- Job: keeps the input side of an electromagnetic clutch turning, so that a date wheel can be started once for each bag, up to 15 times a minute.
- Driver: a steel gear of module 1.5, 20 degrees, 44 teeth and 20 mm width. Its axis is 66 mm away and its faces are level with this part's.
- Ratio: exactly 1:1, at 57 rpm, running all day.
- Clutch hub: a 19.98 mm spigot reaching 20 mm down from the clutch's flange, which has three M4 threads on a 36 mm circle.
- Torque: 1.2 N m, applied suddenly.
- Greased by hand, in a closed dry housing.
- 600 a year.

A 1:1 ratio at 66 mm centres gives 44 teeth in module 1.5. Each tooth is thinned by 0.075 mm, so the pair runs with 0.15 mm of backlash.

Strength is no issue: 1.2 N m at 33 mm radius is 36 N on the teeth. Wear and the clutch's knocks decide the material, so it is C45 with induction-hardened teeth. The blank is turned, hobbed with a standard cutter and drilled.

The gear is a plain disc, 20 mm wide like its driver. It needs no hub or keyway, because its 20 mm H7 bore centres it on the clutch's spigot. Three screws through 4.5 mm holes carry the torque, about 22 N each. The holes leave 10.9 mm to the tooth roots, away from the hardened zone.

The model, in CadQuery:

```python
"""Clutch gear."""

import math
import cadquery as cq

CLEAR = {3: 3.4, 4: 4.5, 5: 5.5, 6: 6.6, 8: 9}  # ISO 273 clearance holes
MODULE = 1.5
DRIVEN_TEETH = 44
BACKLASH = 0.15
GEAR_W = 20
CLUTCH_CIRCLE = 36


def polar(r, angle, u=0, v=0):
    return u + r * math.cos(math.radians(angle)), v + r * math.sin(math.radians(angle))


def gear_outline(teeth, plane, inset=0):
    """Involute teeth of 20 degrees, their profile shifted inward by inset; one points along +x."""
    r = MODULE * teeth / 2
    base, root, tip = r * math.cos(math.radians(20)), r - 1.25 * MODULE - inset, r + MODULE - inset
    tooth = (math.pi * MODULE - BACKLASH) / 2 - 2 * inset * math.tan(math.radians(20))

    def half(radius):
        angles = math.radians(20), math.acos(min(base / radius, 1))
        return math.degrees(tooth / 2 / r + math.tan(angles[0]) - angles[0] - math.tan(angles[1]) + angles[1])

    face = cq.Workplane(plane).moveTo(*polar(root, -half(root)))
    for a in [360 * k / teeth for k in range(teeth)]:
        face = (
            face.threePointArc(polar(r, a - half(r)), polar(tip, a - half(tip)))
            .threePointArc(polar(tip, a), polar(tip, a + half(tip)))
            .threePointArc(polar(r, a + half(r)), polar(root, a + half(root)))
            .lineTo(*polar(root, a + 360 / teeth - half(root)))
        )
    return face.close()


gear = (
    gear_outline(DRIVEN_TEETH, "XY")
    .extrude(GEAR_W)
    .faces(">Z")
    .workplane(origin=(0, 0, GEAR_W))
    .hole(2 * 10)  # H7, on the clutch's input hub
    .faces(">Z")
    .workplane(origin=(0, 0, GEAR_W))
    .polarArray(CLUTCH_CIRCLE / 2, 0, 360, 3)
    .hole(CLEAR[4])
)

result = gear
```
